- Flat ring that moves three chuck jaws together when its two hand levers are turned.
- It turns on a 139.9 mm hub, inside a recess 269 mm across. Heights are from the table below: 9 to 23 mm are free for it. Under it, a wave washer on the chuck's retaining ring, whose top is at 7.5, presses it up against the chuck's body with about 160 N and gives it its play.
- The jaws stand above it at 120°. Their teeth are 14 mm wide, 12 mm apart and 5.6 mm thick, and reach down to 19.8.
- One turn must move the jaws 12 mm.
- Levers: below, opposite each other, each with two M5 screws 100 and 122 mm from the axis.
- Loads: 50 N m from two hands; 820 N back from each jaw.
- It must not creep open while the work turns. Dust gets in.
- 200 a year.

The ring fills its room: 268 mm outside, 140 mm bore, 14 mm thick. I have it laser-cut from C45 plate and turned on both sides, and the spiral is milled into the top.

The pitch is the asked 12 mm, shared equally between rib and groove. At the first turn's 75 mm radius the lead angle is only 12/(2π x 75), about 1.5°, and it falls further out, so friction holds the jaws.

The groove is 3.5 mm deep, which leaves 0.3 mm under the teeth for dust. If a single tooth carried a jaw's 820 N, it would shear the 6 mm rib with 820/(14 x 6) = 10 MPa.

I draw the spiral as 28 arcs of 60°, each 2 mm larger in radius than the last. They join smoothly, and any milling control can run them.

The lever screws enter from below. Their drilled holes stop about 2.4 mm short of the groove's floor, so no hole breaks into the spiral.

The model, in build123d:

```python
"""Scroll."""

from math import cos, radians, sin
from build123d import *

def polar(radius, angle, about=(0, 0)):
    return about[0] + radius * cos(radians(angle)), about[1] + radius * sin(radians(angle))


PITCH = {3: 0.5, 4: 0.7, 5: 0.8, 6: 1, 8: 1.25, 10: 1.5, 12: 1.75}
TAP_DRILL = {3: 2.5, 4: 3.3, 5: 4.2, 6: 5, 8: 6.8, 10: 8.5, 12: 10.2}
TAP_LEAD = 2  # pitches of drilled hole under a blind thread
chuck_hub = 140
scroll_low = 9
scroll_d, scroll_top, scroll_pitch, scroll_groove, scroll_depth = 268, 23, 12, 6, 3.5
scroll_first, scroll_arcs = 75, 28  # the rib's first radius, and its arcs of 60 degrees
lever_screws = (100, 122)


def flat(points, plane=Plane.XY, rounds=()):
    """A polygon; rounds lists (corner's number, radius)."""
    with BuildSketch() as s:
        Polygon(*points, align=None)
        for k, radius in rounds:
            fillet(s.vertices().sort_by_distance((*points[k], 0))[0], radius)
    return plane * s.sketch


def discs(points, d, plane=Plane.XY):
    with BuildSketch(plane) as s:
        with Locations(*points):
            Circle(d / 2)
    return s.sketch


def stepped(start, *steps, edge=0.5):
    """The (radius, z) line of a shaft or bore from z = start through steps of (diameter, end); outer corners are chamfered."""
    line = []
    for k, (d, end) in enumerate(steps):
        r, before, after = d / 2, steps[k - 1][0] / 2 if k else 0, steps[k + 1][0] / 2 if k + 1 < len(steps) else 0
        line += [(r - c, start), (r, start + c)] if (c := min(edge, r - before)) > 0.15 else [(r, start)]
        line += [(r, end - c), (r - c, end)] if (c := min(edge, r - after)) > 0.15 else [(r, end)]
        start = end
    return [p for k, p in enumerate(line) if not k or p != line[k - 1]]


def bore_line(d, start, end, edge=0.5):
    return [(d / 2 + edge, start), (d / 2, start + edge), (d / 2, end - edge), (d / 2 + edge, end)]


def half(outside, inside=None, rounds=()):
    """The half section of a turned piece."""
    inside = inside or [(0, outside[0][1]), (0, outside[-1][1])]
    return flat([*outside, *inside[::-1]], Plane.XZ, rounds)


def facing(origin, normal, x=(1, 0, 0)):
    return Plane(origin, x_dir=x, z_dir=normal)


def drill(plane, points, d, depth):
    extrude(discs(points, d, plane), -depth, mode=Mode.SUBTRACT)


def tap(plane, points, m, depth):
    drill(plane, points, m, depth)
    drill(plane, points, TAP_DRILL[m], depth + TAP_LEAD * PITCH[m])


def spiral_arcs():
    """The middle of the scroll's rib as arcs of 60 degrees, (centre, radius, start), about the corners of a hexagon; it grows anticlockwise."""
    step = scroll_pitch / 6
    return [(polar(step, 60 * k + 120), scroll_first + step * k, 60 * k) for k in range(scroll_arcs)]


scroll_lines = stepped(scroll_low, (scroll_d, scroll_top)), bore_line(chuck_hub, scroll_low, scroll_top)
scroll_holes, scroll_thread = [(k * r, 0) for k in (1, -1) for r in lever_screws], 6.5


def scroll_rib():
    arcs, w = spiral_arcs(), (scroll_pitch - scroll_groove) / 2
    (c0, r0, a0), (c1, r1, a1) = arcs[0], arcs[-1]
    with BuildSketch(Plane.XY.offset(scroll_top)) as s:
        with BuildLine():
            for centre, radius, start in arcs:
                CenterArc(centre, radius - w, start, 60)
                CenterArc(centre, radius + w, start, 60)
            CenterArc(polar(r0, a0, c0), w, a0 + 180, 180)
            CenterArc(polar(r1, a1 + 60, c1), w, a1 + 60, 180)
        make_face()
    return s.sketch


with BuildPart() as p:
    revolve(half(*scroll_lines), Axis.Z)
    split(bisect_by=Plane.XY.offset(scroll_top - scroll_depth), keep=Keep.BOTTOM)
    extrude(scroll_rib(), scroll_depth, dir=(0, 0, -1))
    tap(facing((0, 0, scroll_low), (0, 0, -1)), scroll_holes, 5, scroll_thread)

result = p.part
```
